- Inside a small servo, this piece carries the lower ends of two gear shafts and the output shaft, and lines up two case sections.
- Datum: case centre, Z up from the servo's underside, mm.
- Both sections have an oval recess, R9.0 about X ±10. Their floors are at Z 26 and 30.03. The lower floor opens into a well for the gears and the ball bearing: an oval of R7.95 about X −10.8 and 10, down to Z 24, and a second about X −1.4 and 10, down to Z 22.8. The joint between them, at Z 28, must keep out splashes.
- Bush Ø4.5 × 2 at X −10.8, from Z 26: 150 N at stall.
- Bush Ø5 × 3.2 at X −1.4, from Z 26: 650 N.
- Ball bearing Ø13 × 3.5 at X 10, Z 24.5 to 28: 360 N.
- Gears below: Ø14.75 at X −1.4, top Z 24; Ø15.6 at X −10.8, top Z 25.7.
- Gear above: Ø15.45 at X −1.4 from Z 28.2, hollowed Ø9 × 1.2 underneath.
- 3,000 a year.

The shaft centres decide how the gears run, so the outline and all three seats are milled in one clamping, from 6061-T6 bar. The piece is then anodised.

It is a 2 mm plate with a rim up to Z 30, so it reaches into both case sections with 0.02 mm of play a side in each, and centres one on the other to within 0.04 mm. The rim's inside, R7.95, clears the upper gear by 0.2 mm. Two grooves take 0.6 mm sealing rings, one on each side of the joint. At R8.52 they squeeze each ring by a fifth.

The plate is too thin for the loaded bush, so a Ø8.4 boss rises round it into the gear's hollow. The ball bearing hangs in a Ø15.4 boss with 1.2 mm of wall. That boss is cut back to Z 24.6 where the lower gear passes under it, which opens the seat's floor on that side. An Ø11 hole below the bearing leaves a floor that touches only the outer ring.

CAD program (CadQuery, mm):

```python
"""Gear deck."""

import cadquery as cq

UPPER_SEAM = 28
LEAD_IN, SMALL_LEAD_IN = 0.3, 0.15
OUTPUT_X = 10
LAST_CENTRES = 11.4
INNER_CENTRES = 9.4
MIDDLE_X = OUTPUT_X - LAST_CENTRES  # the first and the third gear
SECOND_X = MIDDLE_X - INNER_CENTRES
OVAL_CENTRES = 20
REGISTER_R = 9
DECK_PLAY = 0.02  # a side
DECK_R, DECK_Z, RIM_INNER_R, RIM_TOP = REGISTER_R - DECK_PLAY, 26, 7.95, 30
RING_GROOVE_R = 8.52
RING_GROOVE_W = 0.8
RING_GROOVES = (26.6, 28.6)
BUSH_BOSS_D, BEARING_BOSS_R, BEARING_BOSS_Z, WHEEL_RELIEF_R, WHEEL_RELIEF_Z = 8.4, 7.7, 23.7, 7.7, 24.6
PIN_BUSH, THIRD_BUSH = (4.5, 2), (5, 3.2)  # outer diameter, length
BUSH_BOSS_TOP = DECK_Z + THIRD_BUSH[1]
LOWER_BEARING = (13, 3.5)  # outer diameter, width: 618/6, static rating 440 N
LOWER_RELIEF_D = 11
BUSHES = [(SECOND_X, PIN_BUSH), (MIDDLE_X, THIRD_BUSH)]


def oval(radius, z, height):
    return (
        cq.Workplane("XY", origin=(0, 0, z))
        .slot2D(OVAL_CENTRES + 2 * radius, 2 * radius)
        .extrude(height)
    )


def cylinder(x, radius, bottom, top):
    return cq.Workplane("XY", origin=(x, 0, bottom)).circle(radius).extrude(top - bottom)


def seat(x, top, d, depth, lead=LEAD_IN):
    """A flat-bottomed bore with its lead-in, to be cut down from the top."""
    return (
        cq.Workplane("XZ", origin=(x, 0, top))
        .polyline([(0, 0), (d / 2 + lead, 0), (d / 2, -lead), (d / 2, -depth), (0, -depth)])
        .close()
        .revolve(360, (0, 0, 0), (0, 1, 0))
    )


# Plate and rim, with a ring's groove for each case section
deck = oval(DECK_R, DECK_Z, RIM_TOP - DECK_Z).faces(">Z").edges().chamfer(SMALL_LEAD_IN)
deck = deck.cut(oval(RIM_INNER_R, UPPER_SEAM, RIM_TOP - UPPER_SEAM))
for z in RING_GROOVES:
    deck = deck.cut(oval(DECK_R + 1, z, RING_GROOVE_W).cut(oval(RING_GROOVE_R, z, RING_GROOVE_W)))

# Bosses for the third gear's bush and, cut back for the first wheel, for the bearing
deck = (
    deck.union(cylinder(MIDDLE_X, BUSH_BOSS_D / 2, UPPER_SEAM, BUSH_BOSS_TOP))
    .union(cylinder(OUTPUT_X, BEARING_BOSS_R, BEARING_BOSS_Z, DECK_Z))
    .cut(cylinder(MIDDLE_X, WHEEL_RELIEF_R, BEARING_BOSS_Z, WHEEL_RELIEF_Z))
)

# Seats
for x, (d, length) in BUSHES:
    deck = deck.cut(seat(x, DECK_Z + length, d, length))
deck = deck.cut(seat(OUTPUT_X, UPPER_SEAM, *LOWER_BEARING))
deck = deck.cut(cylinder(OUTPUT_X, LOWER_RELIEF_D / 2, BEARING_BOSS_Z, UPPER_SEAM))

result = deck
```
